- Steadies the feet of two antenna masts on a lander model. They pass through a 3 mm ABS plate, too thin to hold them upright.
- Datum: the plate's underside, and the outer face of the vertical ABS wall behind it. The part can be glued to both.
- Upright post: its tenon is 6 mm wide and 10 mm front to back, centred 14 mm in front of the wall.
- Leaning mast: its tenon is 9.9 mm wide and 4 mm front to back, centred 13 mm in front of the wall. At the datum it is 49.6 mm left of the post's, and it runs further left going down, 24° from upright.
- Both tenons reach 9 mm below the plate.
- Load: 6 N by hand, 70 mm above the plate.
- Three a year, indoors.

Six newtons at 70 mm make 0.42 N m. The 3 mm plate alone gives a tenon almost no depth to resist that. A 9 mm block below it brings the seat to 12 mm, and a couple about 8 mm apart then needs only some 53 N.

One block takes both tenons, so their spacing and the 24° between them are fixed in a single piece. The slanted socket would be awkward to mill, but it prints in PA12 like any other hole. Nylon also stands being pried at without cracking.

Both sockets run right through, with 0.3 mm of total play for epoxy. About 5 mm of nylon is left in front of the post and beyond the outer side of each socket. The block is 72 x 24 mm. Its top is glued to the plate and its back to the wall, so the load doesn't hang on one glued face.

CAD program (CadQuery, mm):

```python
"""Mast step. The block under the ABS plate that takes the tenons of mast and post.

The plate's underside is z = 0. The wall's outer face is y = -114, with the front toward -y, and the post's centre is x = 22.5.
"""

from math import cos, radians, tan
import cadquery as cq

WALL_T = 3
WALL_Y = 111
SLOT_PLAY = 0.3
RIB_Z = (306, 523)
NUT_SEAT = 6
HORN_AT = cq.Vector(22.5, -128, 566.5)
HORN_POST = 10
TENON_W = 6
MAST_PIVOT, MAST_LEAN, MAST_W, MAST_T = cq.Vector(4.5, -131, 594), 24, 9, NUT_SEAT
MAST_H = MAST_PIVOT.z - RIB_Z[1] - WALL_T
MAST_FOOT_X = MAST_PIVOT.x - MAST_H * tan(radians(MAST_LEAN))
MAST_TENON_T = 4
MAST_TENON_Y = MAST_PIVOT.y + MAST_T - MAST_TENON_T / 2
TENON_L, STEP_WALL = 12, 5

deep, lean = TENON_L - WALL_T, tan(radians(MAST_LEAN))
half, top, low = (MAST_W / cos(radians(MAST_LEAN)) + SLOT_PLAY) / 2, MAST_FOOT_X - WALL_T * lean, MAST_FOOT_X - TENON_L * lean
left, right = low - half - STEP_WALL, HORN_AT.x + TENON_W / 2 + STEP_WALL
front, back = HORN_AT.y - HORN_POST / 2 - STEP_WALL, -WALL_Y - WALL_T

mortise = (
    cq.Workplane("XZ", origin=(0, MAST_TENON_Y, 0))
    .polyline([(low - half, -deep), (low + half, -deep), (top + half, 0), (top - half, 0)])
    .close()
    .extrude((MAST_TENON_T + SLOT_PLAY) / 2, both=True)
)
post_mortise = (
    cq.Workplane("XY")
    .center(HORN_AT.x, HORN_AT.y)
    .rect(TENON_W + SLOT_PLAY, HORN_POST + SLOT_PLAY)
    .extrude(-deep)
)
step = (
    cq.Workplane("XY", origin=(left, front, -deep))
    .box(right - left, back - front, deep, centered=False)
    .cut(mortise)
    .cut(post_mortise)
)

result = step
```
